This part takes torque from a gearmotor's shaft to a wheel hub. The hub runs in its own bearing, so the part must pass no bending or side load to the motor. Two a year.

Distances run outward from the large end of the shaft's taper.

- Shaft: 12 mm diameter, taper 1:10 on diameter, 15 mm long, then an M8 thread. A key 3 mm wide and 10 mm long stands 7 mm from the axis.
- A washer and lock nut on the thread draw the part onto the taper.
- Hub: a hexagon socket 18.3 mm across flats, from -0.7 to 19.3 mm.

Torque: 8.4 N m in either direction, held by the controller; 22 N m if that limit fails. It reverses often, in a dry and dusty place.

The hub already offers a hexagon, so I start from bright hexagon bar of C45, 18 mm across flats. The flats need no machining, and 0.3 mm of play in the socket lets the hub settle on its own bearing without loading the shaft.

The length is 16 mm, 1 mm more than the taper, so the washer presses on the dog before it can reach the end of the taper. It also stays inside the socket's 20 mm.

The bore is turned to the shaft's taper, 12 mm falling to 10.4 mm, and a 3 mm keyway is broached to 7.2 mm from the axis. At least 1.8 mm of steel remains outside it. The key bears on about 1.4 x 10 mm, so 8.4 N m gives some 95 MPa there and 22 N m about 250 MPa, which C45 stands. The dog is blackened against rust.

CAD program (OpenSCAD, mm):

```openscad
// Drive dog. Keyed to the motor's taper, and drawn onto it by a lock nut.

$fn = 96;

SHAFT_D = 12;
TAPER = 0.1;
KEY_WIDTH = 3;
KEY_TOP = 7;
DOG_FLATS = 18;
DOG_LENGTH = 16;
EDGE = 0.5;  // lead-in chamfers

eps = 0.01;

DOG_BORE = [
    [SHAFT_D / 2 + EDGE, 0],
    [(SHAFT_D - TAPER * EDGE) / 2, EDGE],
    [(SHAFT_D - TAPER * DOG_LENGTH) / 2, DOG_LENGTH]
];
KEYWAY_TOP = KEY_TOP + 0.2;

module bore() {
    rotate_extrude()
        polygon(concat(
            [[0, -eps], [DOG_BORE[0][0], -eps]],
            DOG_BORE,
            [[DOG_BORE[2][0], DOG_LENGTH + eps], [0, DOG_LENGTH + eps]]
        ));
}

module keyway() {
    translate([0, -KEY_WIDTH / 2, -eps])
        cube([KEYWAY_TOP, KEY_WIDTH, DOG_LENGTH + 2 * eps]);
}

module dog() {
    difference() {
        cylinder(r = DOG_FLATS / 2 / cos(30), h = DOG_LENGTH, $fn = 6);
        bore();
        keyway();
    }
}

dog();
```
